Cables run through the middle of a robot joint's oil-filled gear case and reducer. This part separates the two and turns with the reducer's output. Heights are from the gear case's mounting face.

- Reducer output: bore Ø38 from 72 to 97 mm, then a recess Ø48 up to its face at 100 mm. This part may not stand above that face; its bush may.
- Gear case: a 38 × 50 × 7 shaft seal from 5 to 12 mm. Its free lip is about 1 mm smaller than 38.
- In between, gears with a Ø40 bore spin round the part at up to 2600 rpm.
- It goes in after the reducer, from the output side, and enters the seal out of sight.
- The harness, 29 mm across, twists inside. Each mouth gets a push-in plastic bush, 0.5 mm thick inside, with a 3 mm collar; the lower collar must stay above 0.
- Motion up to 350°/s, back and forth. The only load is seal friction.
- Quantity: 400 a year.

The seal and the spinning gears set the outside, the harness the inside. At Ø37.96 the tube clears the Ø40 bores by 1 mm all round. A 34 mm bore leaves a 2 mm wall, and 33 mm inside the bushes for the 29 mm harness.

A flange Ø47.6 and 3 mm thick drops into the output's recess, flush with its face, and sets the height. Below it, the 0.04 mm of play over 25 mm of bore is right for bonding. Seal friction is small, so no screws are needed.

The lower end stands at 3.5 mm, so the bush's collar ends at 0.5. It starts with a 20° cone from Ø35, smaller than the free lip, and so finds the seal blind without turning the lip over. The bush follows afterwards. The cone ends at 7.6 mm, below the line where the lip runs.

It is turned from thick-walled C45 tube, hardened under the seal so the lip wears no groove, and ground.

CAD program (CadQuery, mm):

```python
"""Main tube."""

import math
import cadquery as cq

FIT = 0.04
LEAD_IN, SEAL_LEAD_IN = 0.5, 20  # a chamfer; the angle of the cone on a shaft that enters a seal's lip
TUBE_BUSH = (0.5, 8, 3)  # in each end of a tube: wall, depth, height of its rounded collar
TUBE_FLANGE = (10, 3)  # wider than the tube, thickness

mount, length = 40, 60
face = mount + length
outside, bore = 38, 34
tube_end = TUBE_BUSH[2] + 0.5
end_lead_in = 0.2  # on the thin rim inside the cone


def tan(angle):
    return math.tan(math.radians(angle))


def seal_cone(d, under, end):
    """The start of an outline (r, z) at a shaft's lower end, which is so much under its size."""
    return [((d - under) / 2, end), (d / 2, round(end + under / 2 / tan(SEAL_LEAD_IN), 1))]


def tube_profile():
    """It enters its seal out of sight, by the cone and without its bush, which is pushed in afterwards."""
    flange, seat = (outside + TUBE_FLANGE[0]) / 2 - 0.2, face - TUBE_FLANGE[1]
    return [
        (bore / 2, tube_end + end_lead_in),
        (bore / 2 + end_lead_in, tube_end),
        *seal_cone(outside - FIT, outside - bore - 1, tube_end),
        ((outside - FIT) / 2, seat),
        (flange - LEAD_IN, seat),
        (flange, seat + LEAD_IN),
        (flange, face - LEAD_IN),
        (flange - LEAD_IN, face),
        (bore / 2 + LEAD_IN, face),
        (bore / 2, face - LEAD_IN),
    ]


result = cq.Workplane("XZ").polyline(tube_profile()).close().revolve(360, (0, 0), (0, 1))
```
